Take the middle of the board's upper face as datum, nose +y: this cover closes the top of a toy quadcopter over its electronics and stops four 6 mm motors at x and y ±16 mm, whose front faces sit at z 3.5 with a fixed 3 mm nose above, and which push up with 0.07 N each. Propellers turn above z 5.5. The board, 1 mm thick and 21 mm wide from y -18.6 to 14, has arms that end in 9.1 mm rings, bored 6.2 mm, round the motors, and 2.85 mm holes at (±9.4, 7.7) and (±7.4, -13); below, the lower shell has sockets to z -3.9 and 1.2 x 5 mm screws from z -4.9. At each motor that shell also raises two spring loops, square to the arm (47° forward of x in front, 25° back behind), 4.9 mm wide inside, 5.2 mm from the axis, with a bar from z 1.45. Lamps at (±4.8, 9.5) must show; 200,000 a year, falls from 1.5 m.

The motors need firm seats and the cover should look good, so it is ABS, injection moulded with a 1 mm wall.

A low dome, 4 mm high, covers the electronics and falls to arms 1.6 mm high. These rise into four collars that end at z 4.7, under the hubs. Each collar has a seat at z 3.5 and an opening of about 4 mm, which passes the motor's nose but holds back its can. Four notches in the opening let air out.

At the screws the arm is too low for a thread. Spigots of 2.75 mm therefore run 3.6 mm down through the board, with 0.9 mm pilot holes for the 1.2 mm screws, and they locate the board as well.

Two tabs on each collar reach 5.8 mm from the axis and catch the loops by 0.6 mm. Ramps of 35° underneath spread the loops, and 0.3 mm stays free under the bars. Two small slots show the lamps. The flanks lean 9° and leave the tool easily.

The model, in CadQuery:

```python
"""Canopy. The board's upper face, the brief's datum, lies at z 13 here."""

import math
import cadquery as cq

POD = 16
FRONT_ARM, REAR_ARM = 47, -25
PODS = {"front left": (-POD, POD, 180 - FRONT_ARM), "front right": (POD, POD, FRONT_ARM), "rear right": (POD, -POD, REAR_ARM), "rear left": (-POD, -POD, 180 - REAR_ARM)}
SCREWS = [(side * x, y) for x, y in ((9.4, 7.7), (7.4, -13)) for side in (-1, 1)]  # inboard of the arms' necks
DRAFT = 1.5
PLAN = [(-2, -20.4), (0, -18.6), (2.2, -17.1), (4.2, -16.3), (6.3, -15.8), (8.4, -15.5), (10, -15.7), (11.3, -16.6), (12.5, -18.1), (14.5, -19.5), (17.5, -19.4),
        (19.6, -16.5), (18.4, -13.2), (15.5, -12.2), (13.3, -12.1), (11.3, -11.8), (10.1, -10.6), (9.9, -8.6), (10.2, -6.5), (10.5, -4), (10.3, -1.8), (9.9, 0.3),
        (9.8, 2.2), (10.4, 4.2), (11.7, 7), (13.3, 9.5), (14.8, 10.9), (16.6, 11.9), (18.8, 13.5), (19.6, 16.8), (17.5, 19.4), (14, 19.2), (12.1, 17.3),
        (11, 15.2), (10.3, 13.3), (9.7, 11.9), (9, 11.5), (8.3, 11.9), (7.1, 12.7), (5, 13.3), (2.2, 13.7), (0, 14), (-2, 14.3)]
SHOULDER_ANGLES, RUN_OUT = (6, 24, 43, 62, 80), 0.4  # the shells' round edges, and how far they run out through the top
BOARD_Z, BOARD_T = 12, 1
BOARD_TOP = BOARD_Z + BOARD_T
RIM_INSET = 0.15  # the board's edge stands proud of both shells
CANOPY_WALL = 1  # just over the thinnest ABS wall
CANOPY_LEAN, CANOPY_EDGE_R = 9, 1.6
ARM_H, DOME_H, ARM_RISE = 1.6, 4, 0.9
DOME_Y, DOME_HALF_W, DOME_HALF_L = -2.2, 9, 15.5
BROW_DIP, BROW_HALF_W, BROW_FROM, BROW_RUN = 0.3, 2.4, 7, 5  # the hollow between the brows over the eyes
POD_R = 4.4
COLLAR = [(-0.5, 4.5, 3.3), (0.5, 4.35, 3), (1.4, 4.2, 2.3), (2.1, 4.12, 1.4), (2.7, 4.05, 0.65), (3.3, 3.97, 0.2), (3.9, 3.8, 0), (4.35, 3.45, 0), (4.62, 3, 0), (4.7, 2.5, 0)]
COLLAR_TOP, FLARE_ANGLE = BOARD_TOP + COLLAR[-1][0], 23
COLLAR_OPENING, NOTCH_W, NOTCH_REACH = 3.9, 1.2, 3.1
TAB_W, TAB_REACH = 3.1, 5.8
RAMP_RUN, RAMP_RISE = 0.6, 0.85  # under each tab
TAB_H = 1.15  # thick enough to fill in ABS
EYE_X, EYE_Y, EYE_L, EYE_W = 4.8, 9.5, 1.4, 0.9
DIMPLES = [(side * x, y) for x, y in ((9.8, 8.5), (8.1, -12.9)) for side in (-1, 1)]
DIMPLE_R, DIMPLE_DEPTH, PIP_R, PIP_H = 3, 0.25, 0.5, 0.15
SPIGOT_D, SPIGOT_END, SHOULDER_D = 2.75, 9.4, 4.2  # the slimmest spigot that fills in ABS
PILOT_D, PILOT_TOP, PILOT_LEAD = 0.9, 13.6, 0.25
MOTOR_D = 6
MOTOR_Z = 16.5
MOTOR_PLAY = 0.2
SCREW_D = 1.2
POD_PLACES = [cq.Location(cq.Vector(x, y, 0), cq.Vector(0, 0, 1), heading) for x, y, heading in PODS.values()]


def lean(height, angle):
    return height * math.tan(math.radians(angle))


def ease(t):
    t = min(max(t, 0), 1)
    return t ** 3 * (10 - 15 * t + 6 * t * t)


def from_pod(x, y):
    return math.hypot(abs(x) - POD, abs(y) - POD)


def crown(x, y):
    """Height of the canopy over the board: a low dome, hollowed between the brows, on flat arms, which rise again to the collars."""
    out = abs(x / DOME_HALF_W) ** 2.6 + abs((y - DOME_Y) / DOME_HALF_L) ** 2.6
    dome = (DOME_H - ARM_H) * math.exp(-1.3 * out - 1.2 * out ** 3)
    dip = BROW_DIP * math.exp(-(x / BROW_HALF_W) ** 2) * ease((y - BROW_FROM) / BROW_RUN)
    return ARM_H + dome - dip + ARM_RISE * ease((9 - from_pod(x, y)) / 7)


def plan():
    """Stations on the half plan's curve: (parameter, point, inward direction)."""
    knots = [0.0]
    for a, b in zip(PLAN, PLAN[1:]):
        knots.append(knots[-1] + math.dist(a, b))
    curve = cq.Edge.makeSpline([cq.Vector(x, y, 0) for x, y in PLAN], parameters=knots)
    places = [0.0, *(t for a, b in zip(knots, knots[1:]) for t in ((a + b) / 2, b))]
    up = cq.Vector(0, 0, 1)
    return [(t, curve.positionAt(t, mode="parameter"), up.cross(curve.tangentAt(t, mode="parameter"))) for t in places]


STATIONS = plan()


def spline_wire(points, parameters, periodic=False):
    return cq.Wire.assembleEdges([cq.Edge.makeSpline(points, periodic=periodic, parameters=parameters)])


def skin_through(wires):
    """The smooth face through a row of open curves."""
    return cq.Solid.makeLoft(wires).Faces()[0]


def sculpted(wall=0):
    """Fuselage and arms above the rim: a drafted wall on the plan and a round shoulder are lofted through contours,
    trim a slab whose top is the height's surface, and are mirrored. With wall: the room inside."""
    def level(x, y):
        slope = math.hypot(crown(x + 0.5, y) - crown(x - 0.5, y), crown(x, y + 0.5) - crown(x, y - 0.5))
        return crown(x, y) - wall * math.hypot(1, slope)

    def contour(inset, drop=None):
        """The plan drawn in by inset and the draft, drop under the top; without drop, the wall's foot."""
        points = []
        for _, p, inward in STATIONS:
            edge = p + inward * (RIM_INSET + wall)
            h = -2 if drop is None else level(edge.x, edge.y) - radius
            q = p + inward * (RIM_INSET + wall + lean(h, CANOPY_LEAN) + inset)
            points.append(cq.Vector(q.x, q.y, BOARD_TOP + (h if drop is None else level(q.x, q.y) - drop)))
        return spline_wire(points, [t for t, _, _ in STATIONS])

    radius, run_out_angle = CANOPY_EDGE_R - wall, 25 if wall else 10
    turns = [math.radians(a * (100 - run_out_angle) / 90) for a in SHOULDER_ANGLES]
    steps = [(radius * (math.cos(turns[0]) - math.cos(t)), radius * (math.sin(turns[-1]) - math.sin(t))) for t in turns]
    contours = [contour(*step) for step in steps] + [contour(steps[-1][0] + RUN_OUT, -lean(RUN_OUT, run_out_angle))]
    flank = cq.Shell.makeShell([*cq.Face.makeRuledSurface(contour(0), contours[0]).Faces(), skin_through(contours)])
    across = list(range(-2, 24))
    top = skin_through([spline_wire([cq.Vector(x, y, BOARD_TOP + level(x, y)) for x in across], across) for y in range(-23, 24)])
    block = cq.Solid.makeBox(22, 44, 11, cq.Vector(0, -22, BOARD_TOP - 0.5))
    slab = min(block.split(top).Solids(), key=lambda piece: piece.Center().z)
    half = min(slab.split(flank).Solids(), key=lambda piece: piece.BoundingBox().xlen)
    return cq.Workplane(obj=half.fuse(half.mirror("YZ")))


def turned(points):
    """A body of revolution about z from (r, z) points."""
    return cq.Workplane("XZ").polyline(points).close().revolve(360, (0, 0, 0), (0, 1, 0))


def at_pods(body):
    return cq.Compound.makeCompound([body.val().moved(place) for place in POD_PLACES])


def at_screws(body):
    return cq.Compound.makeCompound([body.val().moved(cq.Location(cq.Vector(x, y, 0))) for x, y in SCREWS])


def pin(d, start, end):
    """A drafted round of diameter d at its tip (end), growing toward start."""
    return turned([(0, start), (d / 2 + lean(abs(end - start), 0.6), start), (d / 2, end), (0, end)])


def collar_section(height, radius, flare):
    points = []
    for angle in range(0, 360, 10):
        r, a = radius + flare * math.exp(-((angle - 180) / FLARE_ANGLE) ** 2), math.radians(angle)
        points.append(cq.Vector(r * math.cos(a), r * math.sin(a), BOARD_TOP + height))
    return spline_wire(points, list(range(len(points) + 1)), periodic=True)


def tabs():
    """The two snap tabs of a collar, with a ramp underneath that spreads the loop."""
    profile = [(POD_R - 0.6, 0), (TAB_REACH - RAMP_RUN, 0), (TAB_REACH, RAMP_RISE), (TAB_REACH, TAB_H), (POD_R - 0.6, TAB_H)]
    return (
        turned([(r, BOARD_TOP + z) for r, z in profile])
        .edges(">Z").edges(cq.selectors.RadiusNthSelector(-1)).fillet(0.15)
        .intersect(cq.Workplane(origin=(0, 0, BOARD_TOP)).box(TAB_W, 4 * POD_R, 4 * TAB_H))
    )


def canopy_skin():
    """The canopy's outside as one solid."""
    collar = cq.Workplane(obj=cq.Solid.makeLoft([collar_section(*row) for row in COLLAR]))
    dimples = [(x, y, BOARD_TOP + crown(x, y) - DIMPLE_DEPTH) for x, y in DIMPLES]
    return (
        sculpted()
        .union(at_pods(collar))
        .cut(cq.Workplane(origin=(0, 0, BOARD_TOP - 5)).box(60, 60, 5, centered=(True, True, False)))
        .union(at_pods(tabs()))
        .cut(cq.Workplane().pushPoints([(x, y, z + DIMPLE_R) for x, y, z in dimples]).sphere(DIMPLE_R))
        .union(cq.Workplane().pushPoints([(x, y, z + PIP_H - PIP_R) for x, y, z in dimples]).sphere(PIP_R))
    )


def canopy_room():
    """The hollow under the canopy, with the seats that the motors' heads bear on, and less the shoulders of the screw bosses."""
    r, top = (MOTOR_D + MOTOR_PLAY) / 2, MOTOR_Z
    seat = turned([(0, BOARD_TOP - 1), (POD_R - CANOPY_WALL - 0.1, BOARD_TOP - 1), (r + 0.02, top - 1), (r, top), (0, top)]).edges(">Z").fillet(0.45)
    return sculpted(CANOPY_WALL).union(at_pods(seat)).cut(at_screws(pin(SHOULDER_D, COLLAR_TOP, BOARD_TOP)))


def canopy_spigots():
    return at_screws(turned([(0, BOARD_TOP), (SPIGOT_D / 2, BOARD_TOP), (SPIGOT_D / 2 - 0.03, SPIGOT_END + 0.2), (SPIGOT_D / 2 - 0.2, SPIGOT_END), (0, SPIGOT_END)]))


def canopy_pilots():
    r = PILOT_D / 2
    return at_screws(turned([(0, SPIGOT_END - 0.1), (SCREW_D / 2, SPIGOT_END - 0.1), (r + 0.01, SPIGOT_END + PILOT_LEAD), (r - 0.02, PILOT_TOP), (0, PILOT_TOP)]))


def collar_openings():
    """The notched openings of the collars."""
    base = (0, 0, MOTOR_Z - 0.6)
    shape = cq.Workplane(origin=base).circle(COLLAR_OPENING / 2).extrude(-1)
    for angle in (45, 135):
        shape = shape.union(cq.Workplane(origin=base).slot2D(2 * NOTCH_REACH - 0.4, NOTCH_W - 0.2, angle).extrude(-1))
    reach = COLLAR_OPENING / 2 - 0.15  # takes in only the corners between circle and notches
    corners = cq.selectors.BoxSelector((-reach, -reach, 0), (reach, reach, MOTOR_Z))
    star = (
        shape.edges("|Z").edges(corners).fillet(0.4)
        .faces(">Z").wires().toPending().extrude(2, combine=False, taper=-8)
    )
    return cq.Compound.makeCompound([star.val().moved(cq.Location(cq.Vector(x, y, 0))) for x, y, _ in PODS.values()])


def eyes():
    return (
        cq.Workplane(origin=(0, 0, BOARD_TOP + 0.6))
        .pushPoints([(-EYE_X, EYE_Y), (EYE_X, EYE_Y)])
        .slot2D(EYE_L - 0.1, EYE_W - 0.1)
        .extrude(DOME_H, taper=-DRAFT)
    )


result = (
    canopy_skin()
    .cut(canopy_room())
    .union(canopy_spigots())
    .cut(canopy_pilots())
    .cut(collar_openings())
    .cut(eyes())
)
```
